A slotted nut, 38 mm across, holds each wheel hub of an outdoor robot on its axle, and it needs a cover against mud and knocks; 800 a year. Taking the outer face of the wheel's clamp ring as zero, the ring's bore is 74.2 mm, the nut ends 1.75 mm below, the hub's 74 mm centring spigot ends 7 mm below, and the axle, 25 mm in diameter with an M5 thread in its end, stands 1 mm above. The cover stays on when the wheel is taken off over it, so it must pass through a 74.2 mm bore, and it carries no load from the wheel.

The axle's end has the thread, so the cap rests there and one M5 screw holds it. Everything else must stay clear. A recess of 25.25 mm fits over the axle and sets the cap central.

The disc lies flush with the ring's face and is 1.5 mm thick, which leaves 0.25 mm above the nut. A skirt 2 mm thick goes down to 6.5 mm, half a millimetre short of the hub's spigot, and closes the side. The outside is 73.6 mm, so the wheel slides off over it with 0.3 mm all round.

In the middle stands a boss 30 mm across and 10 mm high. It gives the screw a solid seat, and it gives the lathe something to grip: the outside is turned first, then the piece is held by the boss and hollowed. 6061 turns easily and is strong enough for a cover.

CAD program (build123d, mm):

```python
"""Hub cap. A cover over the hub nut, flush with the rim ring. It seats on the axle's end and carries no load."""

from build123d import *

PILOT_D = 74
CAP_D, CAP_T, COVER_D = 30, 10, PILOT_D - 0.4
COVER_T, SKIRT_T, SKIRT_L, CAP_SEAT, CAP_BORE = 1.5, 2, 6.5, 1, 25.25  # the cap is hollow over the hub nut
CLEAR = {3: 3.4, 4: 4.5, 5: 5.5, 6: 6.6, 8: 9}
EDGE = 0.5  # lead-in chamfers


def turned(*profile, mode=Mode.ADD):
    """Revolves a closed profile of (radius, z) points about Z."""
    with BuildSketch(Plane.XZ) as section:
        Polygon(*profile, align=None)
    revolve(section.sketch, Axis.Z, mode=mode)


hole, bore, cap, cover = CLEAR[5] / 2, CAP_BORE / 2, CAP_D / 2, COVER_D / 2
with BuildPart() as boss:
    turned((hole, CAP_SEAT), (bore, CAP_SEAT), (bore, -COVER_T), (cover - SKIRT_T, -COVER_T), (cover - SKIRT_T, -SKIRT_L), (cover, -SKIRT_L),
           (cover, -EDGE), (cover - EDGE, 0), (cap, 0), (cap, CAP_T - EDGE), (cap - EDGE, CAP_T), (hole, CAP_T))

result = boss.part
```
